In each pole of a 600 V breaker a rotor carries the live contact arm and is turned 42° by a 4 mm steel shaft common to all three poles. From the rotor's axis, in the open position, with angles from the line direction: the shaft lies at radius 10, 15° up. The arm is 5 thick with a hub of 4.3 radius on a 3 mm pin at the axis, and points 36° up. A fault may throw it 30° further, to a 2.5 stop pin at radius 11.9, 114°. A contact spring, 7.2 outside and 5.2 inside, pushes the arm's tail with 33 N. Its axis runs 8.2 below the rotor's, and its fixed end is 9 toward the line. The chamber is 13.5 wide with 15.4 radius. Its walls have blind bearings of 6, 17.6 apart at the bottom, and curved slots 7.2 wide for the shaft. At the slots the walls are 17 over their outer faces, and in the middle pole the links that drive the shaft run 0.3 outside them. Build 300,000 a year.

The shaft links three phases, so the rotor is first of all an insulator that stands arcs: glass polyester, compression moulded along its axis. Two cheeks, 13 over all, hold the arm between them, and one slide forms the room inside.

A solid bridge between the cheeks does three jobs. It keeps about 3 mm of material between the arm and the shaft, it seats the spring on a 4.7 spigot, and its upper face lifts the arm when the rotor opens. Collars of 6.6 sleeve the shaft through the slots in the chamber walls.

Journals of 5.8 run in the blind bearings. Pads beside the hub leave the arm about 0.2 each way, so its far end stays centred. The spring's moment is 33 × 8.2 = 271 N mm, only 27 N at the shaft. Both pin bores are reamed, to 3.05 and 4.05, because play there is lost as contact travel.

CAD program (build123d, mm):

```python
"""Rotor."""

from build123d import *

CUT, DRAFT, PLAY = Mode.SUBTRACT, 0.6, 0.1


def turn(point, angle):
    return Vector(point).rotate(Axis.Z, angle)


SIDES = (-1, 1)
POLE_W = 21
LINK_RECESS = 2
ROTOR, ROTOR_R, ROTOR_W, ROTOR_GAP, HUB_D, COLLAR_D = Vector(69, 22), 15, 13, 8.4, 6, 6.6
CRANK, CRANK_ON, CRANK_OFF, SHAFT_D = 10, -27, 15, 4
WIPE = 6
ARM_UP = CRANK_OFF - CRANK_ON - WIPE
ARM_T = 5
ARM_Z = (1.5, 7.5)
ARM_HUB = 4.3
ARM_PLAY = 0.3
BLOW_OPEN = 30
STOP_PIN = 2.5
CONTACT_SPRING, CONTACT_SPRING_L = Vector(-5.5, -8.2), 14.5
DOWEL_D = 3
SHAFT = ROTOR + turn((CRANK, 0), CRANK_OFF)
ARM_STOP = ROTOR + turn((8, ARM_Z[1] + STOP_PIN / 2), ARM_UP + BLOW_OPEN)


def rounded(*corners, r=0, mode=Mode.ADD):
    """Sketches a polygon with corners of radius r; a third number gives a corner its own."""
    points, bends = [Vector(*tuple(c)[:2]) for c in corners], []
    for before, point, after, corner in zip(points[-1:] + points, points, points[1:] + points, corners):
        radius = corner[2] if isinstance(corner, tuple) and len(corner) == 3 else r
        a, b = (before - point).normalized(), (after - point).normalized()
        run, middle = radius * (a + b).length / (a - b).length, radius * (2 / (a - b).length - 1)
        bends.append([point + a * run, point + (a + b).normalized() * middle, point + b * run] if radius else [point])
    with BuildLine(mode=Mode.PRIVATE) as outline:
        for bend, following in zip(bends, bends[1:] + bends):
            if len(bend) > 1:
                ThreePointArc(*bend)
            Line(bend[-1], following[0])
    make_face(outline.edges(), mode=mode)


def drafted(sketch, amount, mode=Mode.ADD, taper=DRAFT):
    """Extrudes a sketch with draft, so that it narrows as it goes."""
    prisms = []
    for face in sketch.faces():
        way = face.normal_at() * amount
        prism = Solid.extrude(face, way)
        flanks = [f for f in prism.faces() if abs(f.normal_at().dot(way)) < 0.001]
        prisms.append(prism.draft(flanks, Plane(face.center(), z_dir=way), taper) if taper else prism)
    add(Part(prisms) if mode == Mode.INTERSECT else prisms, mode=mode)


def discs(d, *places, mode=CUT):
    with Locations(*places):
        Circle(d / 2, mode=mode)


def rotor_gap():
    """The room between the cheeks. The bridge across it insulates the shaft pin, seats the spring and lifts the arm."""
    seat, out = CONTACT_SPRING.X + CONTACT_SPRING_L, ROTOR_R + 1
    with BuildPart() as gap:
        with BuildSketch(Plane.XZ.offset(-out), mode=Mode.PRIVATE) as section:
            Rectangle(ROTOR_GAP - 0.3, 2 * out)
        drafted(section.sketch, 4 * ROTOR_R, taper=-DRAFT)
        with BuildSketch(Plane.YZ):
            rounded(turn((3, ARM_Z[0] - PLAY), ARM_UP), (4, -ARM_HUB), (seat, -ARM_HUB - PLAY), (seat, -2 * out), (out, -2 * out), (out, 0),
                    turn((out + 6, ARM_Z[0] + 0.05), ARM_UP))
            Circle(ARM_HUB + 0.3, mode=CUT)
        extrude(amount=ROTOR_W, both=True, mode=CUT)
        with BuildSketch(Plane.XZ.offset(-ARM_HUB - 1), mode=Mode.PRIVATE) as pads:  # they centre the arm between the cheeks
            with GridLocations(ARM_T + ARM_PLAY + HUB_D, 0, 2, 1):
                Rectangle(HUB_D, HUB_D)
        drafted(pads.sketch, ARM_HUB + 1 + HUB_D / 2, CUT)
    return gap.part


reamed = True

with BuildPart() as rotor:
    with BuildSketch(Plane.YZ, mode=Mode.PRIVATE) as rim:
        Circle(ROTOR_R)
        discs(STOP_PIN + PLAY, ARM_STOP - ROTOR)
    for side in SIDES:
        drafted(rim.sketch, side * ROTOR_W / 2)
    with BuildSketch(Plane.YZ):  # journals, and collars that sleeve the shaft pin through the housing's walls
        Circle(HUB_D / 2 - PLAY)
        discs(COLLAR_D, SHAFT - ROTOR, mode=Mode.ADD)
    extrude(amount=POLE_W / 2 - LINK_RECESS, both=True)
    with BuildSketch(Plane.YZ, mode=Mode.PRIVATE) as bores:
        for d, place in ((DOWEL_D, (0, 0)), (SHAFT_D, SHAFT - ROTOR)):
            discs(d + PLAY / 2 if reamed else d - 0.6, place, mode=Mode.ADD)
    for side in SIDES:
        drafted(bores.sketch, side * POLE_W / 2, CUT, 0 if reamed else -DRAFT)
    add(rotor_gap(), mode=CUT)
    with BuildSketch(Plane.XZ.offset(-CONTACT_SPRING.X - CONTACT_SPRING_L)):
        discs(4.7, (0, CONTACT_SPRING.Y), mode=Mode.ADD)
    extrude(amount=3)

result = rotor.part
```
